- Keeps the turning plug of a small air valve from rising out of its barrel.
- Datum: the flat foot of the plug, facing down.
- Plug: acetal, with a 2.4 mm stud in the middle of its foot, 2.3 mm long. A hot punch forms the stud's end.
- Barrel: its lower end is a ring, about 7.3 mm inside and 11.4 mm outside, 0.15 mm above the plug's foot. The plug turns 90° in it and must stay free.
- Load: air at 1 bar that gets under the plug lifts it with about 4 N.
- The valve hangs over the back of a hand, so the stud's formed head may not stand out below.
- Yearly need: 150,000.

A plain disc on the plug's foot does the job. It turns with the plug and bears on the barrel's end only when the plug is lifted, after 0.15 mm of play.

I make it 11.5 mm across, so it covers the whole ring of the barrel without standing out noticeably. It is 1.3 mm thick. Its 2.6 mm hole clears the 2.4 mm stud, and a countersink 4.4 mm wide and 0.8 mm deep takes the staked head flush. Behind the countersink 0.5 mm of straight hole remains. The 4 N of lift puts less than 1 MPa into the stud's 4.5 mm².

Acetal matches the plug, so stud and disc behave alike under the punch, and it slides on the barrel without grease. The disc is moulded with its hole and countersink complete, with no second operation.

The model, in build123d:

```python
"""Valve retainer. Staked against the foot of the plug, it keeps the plug in the barrel."""

from build123d import *

STUD_HOLE = 2.6
STUD_HEAD = (4.4, 0.8)
VALVE_D = 11.5
RETAINER_DISC = 1.3
TO_Z = Rot(90, 0, 0)


def spun(points, axis=Axis.Y):
    """The solid of revolution of an outline in the XY plane."""
    with BuildPart() as part:
        with BuildSketch():
            with BuildLine():
                Polyline(points, close=True)
            make_face()
        revolve(axis=axis)
    return part.part


def stud_hole(thickness):
    """Down from z = 0, with the countersink for the head below."""
    return TO_Z * spun([(0, 0), (STUD_HOLE / 2, 0), (STUD_HOLE / 2, STUD_HEAD[1] - thickness), (STUD_HEAD[0] / 2, -thickness), (0, -thickness)])


sink = stud_hole(RETAINER_DISC)
with BuildPart() as part:
    Cylinder(VALVE_D / 2, RETAINER_DISC, align=(Align.CENTER, Align.CENTER, Align.MAX))
    add(sink, mode=Mode.SUBTRACT)

result = part.part
```
